- This is the upper surface of a drone's port inner wing panel, 100 a year.
- Datum: x outboard from the aircraft's centre, y aft, z up from the chord plane.
- Section: four-digit, 12% thick, 2% camber. Leading and trailing edges at y = -162 and 229 at x = 120, and at y = -101 and 241 at x = 583, straight between.
- It meets a lower skin on the chord plane, and neighbouring panels at x = 120 and 583.
- Inside, it is bonded to ribs at both ends and at x = 250 and 440, to webs at y = -59.5 and 123.5, and to stringers that leave at most about 50 mm free between the webs. A formed strip, 0.8 mm thick, is bonded inside the leading edge and laps both skins.
- Two M4 cap screws, heads 7 mm across, must be dropped in and driven from above at x = 568, y = -71 and 112.
- Air load: about 900 Pa outward. With the lower skin it also carries the wing's twist: on a boom under x = 550, lift rotors 500 mm ahead of and behind y = 0 pull up to about 100 N each, and one may stop. Outdoors, -15 to 40 °C. Mass matters.

With ribs, webs and stringers behind it, the skin has to hold its shape between them and, closed by the lower skin, carry the wing's twist. Across a 50 mm gap, 1 mm of polycarbonate bulges 0.0009 × 50⁴ / (384 × 2,300 × 0.083) = 0.08 mm. A lift rotor that pulls 100 N, 500 mm ahead of y = 0, while the one behind it stands still, twists the wing by 50,000 N mm. Round a section of about 9,500 mm² that is 50,000 / (2 × 9,500 × 1) = 2.6 MPa of shear, and a flat 50 mm strip buckles at about 5.1 × 2,300 × (1 / 50)² = 4.7 MPa. Ahead of the front web up to about 75 mm is free, but curved to a radius of about 270 mm, and it holds 0.1 × 2,300 × 1 / 270 + 5 × 2,300 × (1 / 75)² = 2.9 MPa. So thicker sheet would only add mass.

At a hundred a year I vacuum form it and trim it on a router: one tool, no lay-up. The chord plane is the natural split, because the upper half is then an open shell that lifts off its tool.

The ends stand 0.3 mm inside the panel's limits, so the ribs meet the neighbours and the skin edges don't. The long edges stop 0.09 mm above the chord plane to leave room for glue.

The only openings are two 9 mm holes over the panel screws. They pass the 7 mm heads and the key, and are small enough to plug.

CAD program (CadQuery, mm):

```python
"""Port inner upper skin."""

import math
import cadquery as cq

PARTING = 0.09  # each half shell stands off its parting, for the glue
PAST = 3  # a forming tool reaches this far past the parting
ROOT_X = 120
SEAM_X = 583
PLANFORM = [(ROOT_X, -162, 229), (SEAM_X, -101, 241)]  # x, leading edge, trailing edge
WING_THICK, WING_CAMBER = 0.12, 0.02
SKIN = 1
TRAILING = 0.7  # half thickness of a trailing edge
SEAM = 0.3  # skins stand back from the end ribs
LOCK_HOLE = 9
BOOM_BOLTS = (-71, 112)
LOCK_X = 568


def wing_foil(x):
    """Leading edge, trailing edge, thickness and camber of the wing at x."""
    (x0, le0, te0), (x1, le1, te1) = PLANFORM
    t = (x - x0) / (x1 - x0)
    return le0 + (le1 - le0) * t, te0 + (te1 - te0) * t, WING_THICK, WING_CAMBER


def foil_point(foil, root, wall=0.0):
    """(y, z) on the upper side of a four-digit section, at the square root of its chord's share."""
    le, te, thick, camber = foil

    def outside(q):
        s = q * q
        half = 5 * thick * (te - le) * (0.2969 * q - 0.126 * s - 0.3516 * s ** 2 + 0.2843 * s ** 3 - 0.1036 * s ** 4) + TRAILING * s
        return le + (te - le) * s, 4 * camber * (te - le) * s * (1 - s) * (1 - s / 2) + half

    y, z = outside(root)
    y1, z1 = outside(root + 1e-6)
    dy, dz = y1 - y, z1 - z
    length = math.hypot(dy, dz)
    return y + wall * dz / length, z - wall * dy / length


def half_wire(x, wall=0.0, past=0.0):
    """Closes a half section along the chord plane or, with draft, past it."""
    foil = wing_foil(x)
    nose = (foil[0] + wall, 0)
    points = [nose] + [foil_point(foil, k / 14, wall) for k in range(1, 15)]
    tail = points[-1]
    wire = (
        cq.Workplane("YZ", origin=(x, 0, 0))
        .spline(points, parameters=list(range(15)))
        .lineTo(tail[0] + past / 10, -past)
    )
    if past:
        wire = wire.lineTo(nose[0] - past / 10, -past)
    return wire.close().val()


def half_foil(x0, x1, wall=0.0, past=0.0):
    """The upper half of a panel; with wall and past, the room under its skin."""
    ends = [half_wire(x, wall, past) for x in (x0 - 2 * past, x1 + 2 * past)]
    return cq.Workplane(obj=cq.Solid.makeLoft(ends, True))


x0, x1 = ROOT_X + SEAM, SEAM_X - SEAM
below_parting = cq.Workplane("XY", origin=(0, 0, PARTING)).rect(2000, 2000).extrude(-10)

# the driver reaches the panel screws
lock_holes = (
    cq.Workplane("XY")
    .pushPoints([(LOCK_X, y) for y in BOOM_BOLTS])
    .circle(LOCK_HOLE / 2)
    .extrude(50, both=True)
)

result = (
    half_foil(x0, x1)
    .cut(half_foil(x0, x1, SKIN, PAST))
    .cut(below_parting)
    .cut(lock_holes)
)
```
